An indoor robot of 86 kg has two sprung drive wheels, and the carrier of each slides up and down on a pair of these parts. They stand upright, 90 mm apart, between a 6 mm floor plate and a 5 mm top plate whose facing sides are 186 mm apart; each plate has a 9 mm locating hole for each. The carrier runs on sealed linear ball bushes of 16 mm bore and 68 mm length, over 22 mm of travel. The worst load on one part, when one wheel catches the whole robot, is 100 N sideways with a tilting moment of 22 N m, and it must also hold the plates together against the wheel's spring. Dust and damp from the floor reach it. 800 are needed a year.

Balls run directly on this part, so its surface must be hard and ground. I cut it from hardened 16 mm h6 shaft, which the bushes' bore fixes. Bending stays under 70 MPa even if the whole moment and the side force add up at one section (26.7 N m on 402 mm³), so strength doesn't ask for more.

The ends are turned in the soft core. Shoulders 186 mm apart set the distance between the plates. An 8.95 mm pilot, 3 mm long, enters each 9 mm hole and keeps the pair parallel. It is shorter than either plate is thick, so a screw with a washer clamps the plate and not the pilot. Each end is tapped M6, 15 mm deep. Half-millimetre chamfers let the bushes slide on without hurting their seals. So far the shaft is only oiled, and that isn't enough: the bushes' seals wipe the film thin, and damp from the floor will then rust the track. Hard chrome stands up to the balls and is sold on such shaft, so the 16 mm h6 shaft must be ordered hard-chromed before the part is made. The turned ends stay bare and are greased, and the track is still oiled for the balls.

CAD program (OpenSCAD, mm):

```openscad
// Guide.

$fn = 96;
eps = 0.01;

PITCH = 1.0;  // M6
PILLAR_L = 186;
PILLAR_D = 16;
PILOT_D = 9;
PILOT_L = 3;
PILLAR_TAP = 15;

// A blind tapped hole that goes down from z = 0, drilled three pitches deeper.
module tapped(d, depth) {
    core = (d - PITCH) / 2;
    floor_z = depth + 3 * PITCH;
    rotate_extrude()
        polygon([
            [0, eps], [d / 2, eps], [d / 2, -depth], [core, -depth],
            [core, -floor_z], [0, -floor_z - 0.6 * core]
        ]);
}

// Half section of the guide, with a pilot at each end.
module strut_outline() {
    pilot = PILOT_D / 2 - 0.025;
    edge = 0.5;
    half = [
        [0, -PILOT_L], [pilot - edge, -PILOT_L], [pilot, edge - PILOT_L],
        [pilot, 0], [PILLAR_D / 2 - edge, 0], [PILLAR_D / 2, edge]
    ];
    polygon(concat(
        half,
        [for (i = [len(half) - 1 : -1 : 0]) [half[i][0], PILLAR_L - half[i][1]]]
    ));
}

difference() {
    rotate_extrude() strut_outline();
    translate([0, 0, PILLAR_L + PILOT_L]) tapped(6, PILLAR_TAP);
    translate([0, 0, -PILOT_L]) rotate([180, 0, 0]) tapped(6, PILLAR_TAP);
}
```
